Mount for the servo motor that turns a robot arm on its base. The motor hangs upright inside the base, shaft up, and drives a toothed belt.

Datum: the motor's axis at mid adjustment, x along the belt.

- Motor: 60 mm square flange, 50 mm pilot, four 4.5 mm holes on a 70 mm circle at 45°, 1.2 kg. Its screws go up through the flange, which is 8 mm thick.
- Base: four posts, 15 mm across, with M5 threads at x ±14, y ±40. They end in one plane above the motor's flange, and their screws go in from below.
- Side walls stand at y ±53.
- Belt: 2.18 N m at most on a 23.9 mm radius, so 91 N of drive force. Its tension must be adjustable by moving the motor 2 mm either way.

Indoors. 150 a year.

This is a flat part between a motor flange and four posts, so I cut it from steel sheet by laser. The pilot hole is bored and the threads are tapped on the mill, and the plate is zinc plated.

The motor's screws come from below, so the plate itself must hold their threads. In 4 mm of steel an M4 has 5.7 turns. That settles the thickness.

The plate moves with the motor. Its four slots, 5.5 mm wide and 9.5 mm long, run along the belt and give the 2 mm each way. The M5 heads lie 5.7 mm outside the motor's flange, so a key reaches them while the motor is in place.

The outline is 62 mm along the belt and 94 mm across it. That leaves 6 mm to each side wall, and 4.25 mm of steel outside each slot.

The model, in OpenSCAD:

```openscad
// J1 motor plate.

$fn = 96;
eps = 0.01;

clearance_m5 = 5.5;  // ISO 273

// Catalogue sizes of a flange servo motor.
motor_pilot = 50;
motor_pcd = 70;
motor_holes = [45, 135, 225, 315];
motor_screw = 4;

big_plate_t = 4;
plate_travel = 2;
j1_plate_screws = [[14, 40], [-14, 40], [-14, -40], [14, -40]];  // along and across the belt, from the motor's axis

// Upper half of the outline: x, y, radius
corners = [[25, 25, 6], [17, 40, 7], [-17, 40, 7], [-25, 25, 6]];

module plate_outline() {
    hull()
        for (c = corners, side = [-1, 1])
            translate([c[0], side * c[1]])
                circle(r = c[2]);
}

// The slots run the way of the belt, so that sliding the motor tensions it.
module slot(d, travel) {
    hull()
        for (x = [-travel, travel])
            translate([x, 0])
                circle(d = d);
}

// Threads are plain, at their major diameter.
module taps() {
    for (a = motor_holes)
        rotate(a)
            translate([motor_pcd / 2, 0])
                circle(d = motor_screw);
}

module motor_plate() {
    difference() {
        linear_extrude(big_plate_t)
            plate_outline();

        translate([0, 0, -eps])
            linear_extrude(big_plate_t + 2 * eps) {
                circle(d = motor_pilot, $fn = 192);
                for (spot = j1_plate_screws)
                    translate(spot)
                        slot(clearance_m5, plate_travel);
                taps();
            }
    }
}

motor_plate();
```
